A gloved hand turns a pipette carousel by this piece and lifts the whole stand with it.

- It is welded to an upright tube, 36 mm outside and 32 mm inside. The tube's top edge is the datum. A bead 0.6 mm wide and 0.45 mm high runs along the inner part of that edge and must melt.
- A separate lid closes it on top: 71 mm across, with a locating lip of 67.4 mm, 1 mm deep, and a melting bead of the same section just outside the lip.
- Lifting: fingers pull up from below with as much as 100 N.
- Turning: up to about 640 N·mm, to release the handle.
- Pipettes stand around it, no nearer than 46 mm from the axis.
- No visible sink marks; wiped with ethanol and bleach, exposed to UV.
- 30,000 a year.

Fingers need something to pull against, so the underside flares from the 36 mm tube to a 71 mm rim, an overhang of 17.5 mm all round. At that radius the release torque takes 640 / 35.5 = 18 N at the rim, fair for a whole hand. The rim also stays 10 mm clear of the pipettes.

A solid knob this size would cool slowly and sink, so I mould an open bowl in ASA, 17.5 mm high, and leave the top to the lid. The mould parts at the rim, and the sprue sits under the floor of the neck, where the tube hides it.

The neck enters the tube by 6 mm with 0.1 mm of radial play and centres the knob for welding. At each weld a trap, 1 mm wide and 0.15 mm deep, takes the molten bead, so that the outer edges can meet. A step inside the rim locates the lid's lip. The welds' strength at 100 N is to be tested.

The model, in build123d:

```python
"""Knob."""

from math import radians, tan
from build123d import *

WALL = 2
DRAFT, PLAY = 0.6, 0.1
STEM_R1 = 18
KNOB_R = 35.5
KNOB_H = 17.5
FLARE = (21.5, 8.5), (29, 13), (32, 13.8)  # radius and height along the knob's underside
NECK_L, LIP_R, LIP_H = 6, 33.8, 1  # steps that locate the two welds
TRAP_W = 1
TRAP_H = 0.15


def lean(height):
    """How far a drafted wall leans over that height."""
    return height * tan(radians(DRAFT))


neck_r, trap_r = STEM_R1 - WALL - PLAY, STEM_R1 - WALL + TRAP_W
with BuildPart() as knob:
    with BuildSketch(Plane.XZ):
        with BuildLine():
            flare = ThreePointArc((STEM_R1, 0), *FLARE[:2])
            rim = TangentArc(flare @ 1, FLARE[2], tangent=flare % 1)
            edge = TangentArc(rim @ 1, (KNOB_R - 0.2, KNOB_H), tangent=rim % 1)
            inside = ThreePointArc((neck_r - 0.1, 2), (20, 10.2), (28.5, 15.2))
            Polyline(edge @ 1, (LIP_R + TRAP_W, KNOB_H), (LIP_R + TRAP_W, KNOB_H - TRAP_H), (LIP_R, KNOB_H - TRAP_H),
                     (LIP_R, KNOB_H - LIP_H - 0.2), inside @ 1)
            Polyline(inside @ 0, (neck_r - WALL, 0.5), (neck_r - WALL - 0.1, WALL - NECK_L), (0, WALL - NECK_L), (0, -NECK_L),
                     (neck_r - lean(NECK_L), -NECK_L), (neck_r, TRAP_H), (trap_r, TRAP_H), (trap_r, 0), flare @ 0)
        make_face()
    revolve()

result = knob.part
```
